Inside a resin-cast current transformer, each ring core needs a support that holds it in place while the mould fills, and afterwards connects it to earth. The core is a ring of steel strip, 110 mm outside, 76 mm inside and 30 mm high, about 1.1 kg, with its centre 118 mm from the transformer's base, which is bolted against an earthed steel panel; a winding 5 mm thick covers the core, and its turns can be spread by 8 mm at the point nearest the base. With two cores in each of two transformers a cell, 1600 supports a year are cast in for good.

A straight peg from the core to the base does both jobs: it sets the core's distance in the mould, and its outer end finishes in the plane of the base, where it meets the earthed panel. Its length is 118 - 55 = 63 mm.

The section is 6 x 6 mm, which leaves 1 mm to the turns on either side of the 8 mm opening. A thicker peg would push the turns further apart. Plain mild steel conducts well enough to hold the core at earth potential, and needs no coating where resin surrounds it.

It is simply sawn from square bar. The core's curve departs from a straight line by only 3² / (2 × 55) = 0.08 mm across the peg, so a square cut seats well enough to be glued on before casting. The glue mustn't insulate it from the core, so that contact has to be measured first.

CAD program (CadQuery, mm):

```python
"""Transformer foot. Origin: the core's centre; the transformer's base lies at y = -118."""

import cadquery as cq

CT_CORE_Y = 118
CORE_OUT = 110
CORE_H = 30
CORE_FOOT_W = 6

outer = CORE_OUT
reach = CT_CORE_Y

foot = (
    cq.Workplane("XZ")
    .rect(CORE_FOOT_W, CORE_FOOT_W)
    .extrude(reach)
    .cut(cq.Workplane("XY").circle(outer / 2).extrude(CORE_H / 2, both=True))
)

result = foot
```
